Three power wires must plug into a servo motor's winding through a window in the top of its earthed metal housing, and come out again for repair; the supply is a 325 V bus, with 8.4 A at peak. The window is 16.6 x 4 mm with 1.5 mm corners, and a 3 mm wide keyway extends it by 1.5 mm at one end. Three upright tabs, 2.8 x 0.8 mm, stand in a row along the window at 5 mm pitch, their tips 3.55 mm and their feet 10.45 mm below the housing's top; each mates with a bought crimp receptacle, 3.8 x 2 x 12.5 mm, with a spring lance 3.3 mm from its mouth. A cap's flat roof closes the space 10.2 mm above the housing; 20,000 plugs a year.

The plug must keep three live contacts off the housing, go in one way only and stay in. PA6 V0 insulates, resists flame and is tough enough for thin walls and snap-in contacts, so I mould it.

- The nose is 16.4 x 3.8 mm, 0.1 mm clear of the window all round, with walls of about 0.7 mm beside the contacts.
- It reaches 9.85 mm down, so it sheathes the tabs almost to their feet.
- A key at one end fits the keyway and prevents swapped phases.
- Flared mouths guide the tabs in. A slot beside each room catches the receptacle's lance.
- Ears, 21.6 mm from tip to tip, stop the plug on the housing.
- Two upright grips serve for pulling it out. They end 9.9 mm up, 0.3 mm below the roof, so the closed cap keeps the plug in without a latch.

All rooms open upward and have 0.6° of draft.

The part in FreeCAD (millimetres):

```python
"""Phase plug. +X points toward the motor's shaft end and +Z up out of the window, with z = 0 on the housing: its ears stop it there, and the cap's roof over its two grips keeps it in."""

import math
import FreeCAD as App
import Part
from FreeCAD import Vector

LEAD_IN = 0.4
RIB_DRAFT = 0.6
WINDOW_L = 4
WINDOW_W = 16.6
WINDOW_R = 1.5
TAB_W = 2.8
TAB_T = 0.8
TAB_PITCH = 5
CONTACT_W = 3.8
CONTACT_T = 2
LANCE_W = 1
LANCE_AT = 3.3
PHASE_PLUG_PLAY, PHASE_PLUG_SUNK, PHASE_PLUG_H, PHASE_PLUG_FLOOR = 0.1, 9.85, 4.3, 0.8
PHASE_EAR, PHASE_GRIP_T, PHASE_GRIP_H = (21.6, 1), 1.2, 9.9


def slope(angle):
    return math.tan(math.radians(angle))


def outline(corners, z=0):
    """A closed wire at height z from corners (x, y) or (x, y, radius), in order."""
    points = [Vector(c[0], c[1], z) for c in corners]
    ends = []
    for k, corner in enumerate(corners):
        radius, p = corner[2] if len(corner) > 2 else 0, points[k]
        if not radius:
            ends.append((p,))
            continue
        a, b = (points[k - 1] - p).normalize(), (points[(k + 1) % len(points)] - p).normalize()
        half = a.getAngle(b) / 2
        run = radius / math.tan(half)
        middle = (a + b).normalize() * (radius / math.sin(half) - radius)
        ends.append((p + a * run, p + middle, p + b * run))
    edges = []
    for k, end in enumerate(ends):
        edges.append(Part.LineSegment(ends[k - 1][-1], end[0]).toShape())
        if len(end) == 3:
            edges.append(Part.Arc(*end).toShape())
    return Part.Wire(edges)


def box_corners(x0, x1, y0, y1, radius=0):
    return [(x0, y0, radius), (x1, y0, radius), (x1, y1, radius), (x0, y1, radius)]


def drafted_box(x0, x1, y0, y1, z0, z1, angle, radius=0):
    """A block that narrows toward z1."""
    d = abs(z1 - z0) * slope(angle)
    return Part.makeLoft([outline(box_corners(x0, x1, y0, y1, radius), z0), outline(box_corners(x0 + d, x1 - d, y0 + d, y1 - d, radius), z1)], True, True)


PHASES = [-TAB_PITCH, 0, TAB_PITCH]  # W, V, U: the key is beside W


def phase_cavities():
    """The three contacts' rooms in the phase plug."""
    x, y, floor = CONTACT_T / 2 + 0.05, CONTACT_W / 2 + 0.05, PHASE_PLUG_FLOOR - PHASE_PLUG_SUNK
    grow = (PHASE_PLUG_H - floor) * slope(RIB_DRAFT)
    return [drafted_box(-x - grow, x + grow, at - y - grow, at + y + grow, PHASE_PLUG_H, floor, RIB_DRAFT) for at in PHASES]


def head(x, grip):
    """The plug above the housing: its body with a grip at each end, all drafted upward."""
    low, high = PHASE_PLUG_H * slope(RIB_DRAFT), PHASE_GRIP_H * slope(RIB_DRAFT)
    inner = grip - PHASE_GRIP_T
    half = [(grip, 0), (grip - high, PHASE_GRIP_H), (inner + high, PHASE_GRIP_H), (inner + low, PHASE_PLUG_H)]
    points = [Vector(-2 * x, y, z) for y, z in half + [(-y, z) for y, z in reversed(half)]]
    side = Part.Face(Part.makePolygon(points + points[:1])).extrude(Vector(4 * x, 0, 0))
    end = -PHASE_EAR[0] / 2
    points = [Vector(-x, end, 0), Vector(x, end, 0), Vector(x - high, end, PHASE_GRIP_H), Vector(high - x, end, PHASE_GRIP_H)]
    return side.common(Part.Face(Part.makePolygon(points + points[:1])).extrude(Vector(0, PHASE_EAR[0], 0)))


x, y, nose = WINDOW_L / 2 - PHASE_PLUG_PLAY, WINDOW_W / 2 - PHASE_PLUG_PLAY, -PHASE_PLUG_SUNK
key, grip = WINDOW_R - 2 * PHASE_PLUG_PLAY, y + 2 * PHASE_PLUG_PLAY

plug = drafted_box(-x, x, -y, y, 0, nose, RIB_DRAFT, WINDOW_R - PHASE_PLUG_PLAY)
plug = plug.makeChamfer(LEAD_IN, min(plug.Faces, key=lambda f: f.CenterOfMass.z).Edges)
ears = Part.Face(outline(box_corners(-x, x, -PHASE_EAR[0] / 2, PHASE_EAR[0] / 2, 0.5))).extrude(Vector(0, 0, PHASE_EAR[1]))
plug = plug.multiFuse([
    drafted_box(-key, key, -y - key, 2 - y, 0, nose / 2, RIB_DRAFT, key - 0.1),
    head(x, grip),
    ears,
]).removeSplitter()

for cavity in phase_cavities():
    plug = plug.cut(cavity)
mouth = Part.makeLoft([outline(box_corners(-TAB_T / 2 - g, TAB_T / 2 + g, -TAB_W / 2 - g, TAB_W / 2 + g), nose + z) for z, g in ((0, 0.45), (0.4, 0.15), (PHASE_PLUG_FLOOR, 0.15))], True, True)
slot_w = LANCE_W + 0.4
for at in PHASES:
    plug = plug.cut(mouth.translated(Vector(0, at, 0)))
    # a slot for each contact's lance
    plug = plug.cut(Part.makeBox(x, slot_w, PHASE_PLUG_FLOOR + LANCE_AT + 0.1, Vector(0, at - slot_w / 2, nose)))

result = plug
Part.show(result)
```
